A small motor lifts a toy's camera through a gear train, and the first step must reduce 30:1 and keep the camera up when the current is off. The motor's plain 1.0 mm shaft reaches 10.8 mm beyond its front face and turns at 9,000 rpm with 0.17 mN m. The driven gear is a straight-toothed nylon spur gear with 30 teeth of module 0.5, 2 mm wide. Its profile is shifted inward by 0.125 mm: it is 15.65 mm across the tips, and its teeth are 0.62 mm thick at the 15 mm reference circle. Its axis crosses at a right angle, 7.45 mm from the motor's face and 10.4 mm from the shaft's centre. Design what goes on the shaft. The train is greased, runs for seconds at a time, and 50,000 are built each year.

Thirty to one against 30 teeth means a single-start worm with a lead of π × 0.5 = 1.57 mm. The centre distance leaves about 6 mm for the pitch diameter, so the lead angle is 1.57 / (π × 6), or 4.8°. That is below the 5.7° friction angle at 0.1, so the gear can't drive it back, though the margin is small.

A moulded worm would need an unscrewing tool, or have seams across its thread, and might run out on so thin a shaft. Free-cutting brass is drilled, threaded and parted off in one chucking, which keeps thread and bore true to each other. It is 6.9 mm across and 7 mm long, centred on the gear.

The gear's teeth are straight and lie slightly askew in the thread. I therefore cut the groove about 0.86 mm wide at the pitch line, more than half the lead. The bore is 1.05 mm, a thin gap for retaining compound: a press fit could bend a 1 mm shaft.

The part in FreeCAD (millimetres):

```python
"""Worm. One start, right-handed, with a crest on +x at its middle.

The origin is on the shaft's axis at the worm's motor end, 3.95 mm from the motor's face; +z points away from the motor and +x to the gear.
"""

import math
import FreeCAD as App
import Part
from FreeCAD import Vector

FINE = 0.5
WORM_PITCH_D, WORM_LONG, WORM_LEAD, WORM_GAP, WORM_BORE = 6.0, 7.0, math.pi * FINE, 0.42, 1.05

WORM_D, WORM_ROOT_D = WORM_PITCH_D + 2 * FINE * 0.9, WORM_PITCH_D - 2 * FINE * 1.2

flank, reach = math.tan(math.radians(20)), (WORM_D - WORM_ROOT_D) / 2 + 0.15
z0 = WORM_LONG / 2 - 3.5 * WORM_LEAD
gap = [Vector(WORM_ROOT_D / 2 + r, 0, z0 + s * (WORM_GAP / 2 + r * flank)) for r, s in ((0, -1), (reach, -1), (reach, 1), (0, 1))]
path = Part.makeHelix(WORM_LEAD, WORM_LEAD, WORM_PITCH_D / 2)
path.translate(Vector(0, 0, z0))
turn = Part.Wire(path).makePipeShell([Part.makePolygon(gap + gap[:1])], True, True)

worm = Part.makeCylinder(WORM_D / 2, WORM_LONG)
worm.rotate(Vector(0, 0, 0), Vector(0, 0, 1), 100)
for k in range(7):
    worm = worm.cut(turn.translated(Vector(0, 0, k * WORM_LEAD)))
worm = worm.cut(Part.makeCylinder(WORM_BORE / 2, WORM_LONG + 2, Vector(0, 0, -1)))

result = worm
Part.show(result)
```
